Each drive wheel of an 8 kg robotic mower needs a tread that climbs a 15° lawn, carries 26 N and passes 4.5 N m at peak; with two on a mower, that makes 100,000 a year. It surrounds a polypropylene rim of 172 mm diameter and 34 mm width, which has a middle bead 1.5 mm high and 12 cross ribs 1.2 mm high, and it must bring the wheel to 200 mm diameter inside a wheel arch of 106 mm radius. It runs on wet grass, soil and paving in all weathers and must neither creep round the rim nor walk off it.

Creep and walking off are settled by moulding the tread straight onto the finished wheel. A TPE made to bond to polypropylene fills in round the bead and the cross ribs, and 1 mm lips grip both edges of the rim. No glue or stretching is needed.

The band is about 6 mm thick and 36 mm wide. Grip comes from two rows of 24 lugs, 8 mm high, set half a pitch apart, so that a lug meets the ground every 13 mm. Each tapers from about 9 mm at its root to 6 mm at its tip, which lets soil fall out. The lugs also narrow slightly toward the tyre's sides, so that the mould can open that way. If one lug takes the whole 4.5 N m / 0.1 m = 45 N at its tip, its root sees 45 × 8 / 230 = 1.6 MPa.

The model, in build123d:

```python
"""Tyre."""

import math
from build123d import *

WALL = 3.0  # large mouldings
RIB = 1.8
FINE_DRAFT = 0.6  # ribs, bores and sliding faces
TYRE_D = 200
TYRE_W = 36
TYRE_ROOT_R = 92
LUGS = 24  # in each of two staggered rows
LUG_W = (10, 6)  # 2 mm under a lug's root and 1 mm past its tip
RIM_R = 86
RIM_W = 34


def tan(degrees):
    return math.tan(math.radians(degrees))


def spun(shape, count, start=0.0):
    return [shape.rotate(Axis.Z, start + k * 360 / count) for k in range(count)]


def turned(points):
    """An outline (r, z), turned about Z."""
    return Solid.revolve(Face(Wire.make_polygon([(r, 0, z) for r, z in points])), 360, Axis.Z)


def rod(d, z0, z1):
    return turned([(0, z0), (d / 2, z0), (d / 2, z1), (0, z1)])


def rib(a, b, root, tip, thick=RIB):
    """A straight rib from a to b (x, y), drafted from its root."""
    way, less = (Vector(b) - Vector(a)).normalized(), abs(tip - root) * tan(FINE_DRAFT)
    side = Vector(-way.Y, way.X)
    return Solid.make_loft([Wire.make_polygon([Vector(*p, z) + way * (end * d) + side * (s * (thick / 2 - d)) for p, end, s in ((a, 1, -1), (b, -1, -1), (b, -1, 1), (a, 1, 1))])
                            for z, d in ((root, 0), (tip, less))], ruled=True)


def wheel_rim(grow=0.0):
    """The rim as a solid drum, with the bead and the ribs that key the tyre."""
    r, half = RIM_R + grow, RIM_W / 2
    drum = turned([(0, -half), (r - 0.3, -half), (r, -1.5), (r + 1.5, -1.3), (r + 1.55, 0), (r + 1.5, 1.3), (r, 1.5), (r - 0.3, half), (0, half)])
    key = rib((r - 1, 0), (r + 1.2, 0), 0, half - 3, 2).fuse(rib((r - 1, 0), (r + 1.2, 0), 0, 3 - half, 2))
    return drum.fuse(*spun(key, LUGS // 2, 180 / LUGS))


def tyre_body():
    """The tyre with its middle filled."""
    half, r = TYRE_W / 2, TYRE_ROOT_R
    root, tip = LUG_W
    lug = Solid.make_loft([Wire.make_polygon([(r - 2, -root / 2 + d, z), (TYRE_D / 2 + 1, -tip / 2 + d, z), (TYRE_D / 2 + 1, tip / 2 - d, z), (r - 2, root / 2 - d, z)]) for z, d in ((0, 0), (half - 0.5, 0.4))], ruled=True)
    lug = lug & turned([(0, 0), (TYRE_D / 2, 0), (TYRE_D / 2 - 0.3, half - 3), (TYRE_D / 2 - 2.5, half - 0.5), (0, half - 0.5)])
    band = turned([(0, -half), (r - 1.2, -half), (r - 0.3, 1 - half), (r, 0), (r - 0.3, half - 1), (r - 1.2, half), (0, half)])
    return band.fuse(*spun(lug, LUGS), *spun(lug.mirror(Plane.XY), LUGS, 180 / LUGS))


with BuildPart() as tyre:
    add(tyre_body())
    add([wheel_rim(), rod(2 * RIM_R - WALL, -TYRE_W, TYRE_W)], mode=Mode.SUBTRACT)

result = tyre.part
```
